Needed at 100,000 a year: a small pinion that carries 0.17 N·m at up to 1,000 rpm in a servo's greased gearbox. From the top of its lower bush, it drives a 37-tooth steel wheel (module 0.4, 20°, shift −0.5) at 9 mm centres, whose face lies at 5.15 to 7.65 mm, with a ratio of 4.6:1. A brass wheel with a 3.50 mm bore sits on it from 0 to 1.9 mm and drives it. The two fixed brass bushes have 2.02 mm bores and are 1.8 mm long, one below zero and the other starting at 7.9 mm; the upper one takes about 80 N.

Eight teeth give the ratio, but their root is only 2.6 mm across. A 2 mm pin through the middle would leave 0.3 mm of metal. The pinion is therefore solid, with its shaft cut from the same bar.

A 1.99 mm journal, 1.6 mm long, stands out at each end. The upper one bends under 80 N × 0.93 mm, which is 96 MPa. Both are ground in one holding after hardening, so they line up and run smoothly in the bushes. The chamfered ends find their bores when the gear is dropped in blind.

42CrMo4 is hardened because each small tooth meets the wheel 4.6 times as often as the wheel's own teeth do.

The teeth run the full 7.65 mm between the journals, which leaves 0.25 mm of end float. Over the first 1.9 mm they are turned down to 3.58 mm. There they bite into the brass wheel's 3.50 mm bore and hold it without a key.

The model, in CadQuery:

```python
"""Second pinion."""

from math import acos, cos, pi, radians, sin, tan
import cadquery as cq

LEAD_IN = 0.3


class Gear:
    def __init__(self, module, teeth, shift, pressure_angle, backlash, topped):
        self.module = module
        self.teeth = teeth
        self.shift = shift
        self.pressure_angle = pressure_angle
        self.backlash = backlash
        self.topped = topped  # off the diameter, where the tips would be too pointed or meet the mate's root fillets

    @property
    def tip_d(self):
        return self.module * (self.teeth + 2 + 2 * self.shift) - self.topped

    @property
    def root_d(self):
        return self.module * (self.teeth - 2.5 + 2 * self.shift)


def involute(angle):
    return tan(angle) - angle


SECOND_PINION = Gear(0.4, 8, 0.5, pressure_angle=20, backlash=0, topped=0.1)
STUB_BITE = 0.08  # on the diameter: the pinion's hard, turned-down teeth bite into its brass wheel like a knurl
JOURNAL_D, JOURNAL_L = 1.99, 1.6  # the second pinion is cut on its own shaft, whose ground ends run in two bushes
EDGE = 0.1
SECOND_Z = 26.9
SECOND_BORE = 3.5
SECOND_PINION_Z = 30
TOP_BUSH_Z = 37.9
END_FLOAT = 0.25
HAT_H = 5
HAT_ROOM_H = SECOND_PINION_Z - SECOND_Z
GEARS_TOP = TOP_BUSH_Z - END_FLOAT
SECOND_PINION_L = GEARS_TOP - SECOND_PINION_Z
SECOND_STUB_L = HAT_H - HAT_ROOM_H


def toothed(gear, z):
    """A spur gear's involute outline at height z, with a tooth on +x."""
    alpha = radians(gear.pressure_angle)
    pitch_r, root_r, tip_r = gear.module * gear.teeth / 2, gear.root_d / 2, gear.tip_d / 2
    base_r = pitch_r * cos(alpha)
    thickness = gear.module * (pi / 2 + 2 * gear.shift * tan(alpha)) - gear.backlash
    half_tooth = lambda r: thickness / (2 * pitch_r) + involute(alpha) - involute(acos(min(base_r / r, 1)))
    polar = lambda r, angle: (r * cos(angle), r * sin(angle))
    foot_r, step = max(base_r, root_r), 2 * pi / gear.teeth
    radii = [foot_r + (tip_r - foot_r) * share for share in (0, 0.15, 0.4, 0.7, 1)]
    half_foot = half_tooth(foot_r)

    outline = cq.Workplane("XY", origin=(0, 0, z)).moveTo(*polar(root_r, -half_foot))
    for tooth in (n * step for n in range(gear.teeth)):
        rising, falling = ([polar(r, tooth + side * half_tooth(r)) for r in radii] for side in (-1, 1))
        falling.reverse()
        if foot_r > root_r:
            outline = outline.lineTo(*rising[0])
        outline = (
            outline.spline(rising[1:], includeCurrent=True)
            .threePointArc(polar(tip_r, tooth), falling[0])
            .spline(falling[1:], includeCurrent=True)
        )
        if foot_r > root_r:
            outline = outline.lineTo(*polar(root_r, tooth + half_foot))
        outline = outline.threePointArc(polar(root_r, tooth + step / 2), polar(root_r, tooth + step - half_foot))
    return outline.close()


def turned(points):
    """A turned piece, from the (diameter, z) corners of half its section."""
    return (
        cq.Workplane("XZ")
        .polyline([(d / 2, z) for d, z in points])
        .close()
        .revolve(360, (0, 0, 0), (0, 1, 0))
    )


def stub_turning(d, start, end):
    """What is turned off a pinion's teeth where it enters its wheel."""
    return turned([(d - 2 * EDGE, start), (d, start + EDGE), (d, end), (2 * d, end), (2 * d, start)])


def make_second_pinion():
    """Cut on its shaft, from the end of the lower journal."""
    stub_d, stub_end, length = SECOND_BORE + STUB_BITE, JOURNAL_L + SECOND_STUB_L, SECOND_PINION_L + 2 * JOURNAL_L
    shaft = turned([
        (0, 0), (JOURNAL_D - 2 * LEAD_IN, 0), (JOURNAL_D, LEAD_IN),
        (JOURNAL_D, length - LEAD_IN), (JOURNAL_D - 2 * LEAD_IN, length), (0, length),
    ])
    return (
        toothed(SECOND_PINION, JOURNAL_L)
        .extrude(SECOND_PINION_L)
        .cut(stub_turning(stub_d, JOURNAL_L, stub_end))
        .union(shaft)
    )


result = make_second_pinion()
```
